A small hydraulic cylinder works the clamps of a drilling machine, and this part closes its rear end and stops the piston. All depths are from the cylinder body's end face. The body has an M48x1.5 thread down to 11 mm and behind it a 48.5 mm recess down to 15 mm, and a copper sealing ring, 48 x 55 x 2 mm, lies on the face. The piston ends in a flat 30 mm boss that must stop 12 mm deep; it arrives there with 4.9 kN, and at other times 45 bar stands behind it. The body is 56 mm wide, so nothing may stand out beyond that width. It must come out for a seal change, and 360 are needed a year.

The stop depth sets the length. The head bears on a 2 mm ring and the piston stops 12 mm inside, so 14 mm lies under the head. That leaves a flat, solid end for the 30 mm boss to meet.

If oil reaches the ring's outside edge, 4.5 N/mm² over 55 mm pushes with 10.7 kN. About 10 mm of thread is engaged. Even if only half of it carried, the shear would be near 15 MPa, so free-cutting steel is ample, and it turns quickly from bar. A 3 mm relief under the head lets the thread finish and the head seat squarely.

The head is 55 mm across, which covers the ring and stays inside the body's width, and 7 mm thick. Two blind 6 mm holes, 30 mm apart, take a pin spanner, so no hexagon has to stand out. They stop 1 mm short of the head's underside and open no path for oil.

CAD program (FreeCAD, mm):

```python
"""Clamp plug. z = 0 is its inner end, 12 mm deep in the body, and z points out of the body."""

import FreeCAD as App
import Part
from FreeCAD import Vector

CLAMP_PLUG_D = 48


def turned(profile):
    """Revolves a closed profile of (r, z) about z."""
    points = [Vector(r, 0, z) for r, z in profile]
    face = Part.Face(Part.makePolygon(points + points[:1]))
    return face.revolve(Vector(0, 0, 0), Vector(0, 0, 1), 360)


def make_clamp_plug():  # M48x1.5
    pitch = 1.5
    shoulder = 14
    lead = 1
    r = CLAMP_PLUG_D / 2
    head_r = (CLAMP_PLUG_D + 7) / 2

    # DIN 76: the groove in which a thread ends
    relief_r = r - 0.75 * pitch
    relief_z = shoulder - 2 * pitch

    plug = turned([
        (0, 0),
        (r - lead, 0),
        (r, lead),
        (r, relief_z),
        (relief_r, relief_z),
        (relief_r, shoulder),
        (head_r, shoulder),
        (head_r, 21 - lead),
        (head_r - lead, 21),
        (0, 21),
    ])
    holes = [Part.makeCylinder(6 / 2, 21 - 15, Vector(x, 0, 15)) for x in (15, -15)]
    return plug.cut(holes)


result = make_clamp_plug()
Part.show(result)
```
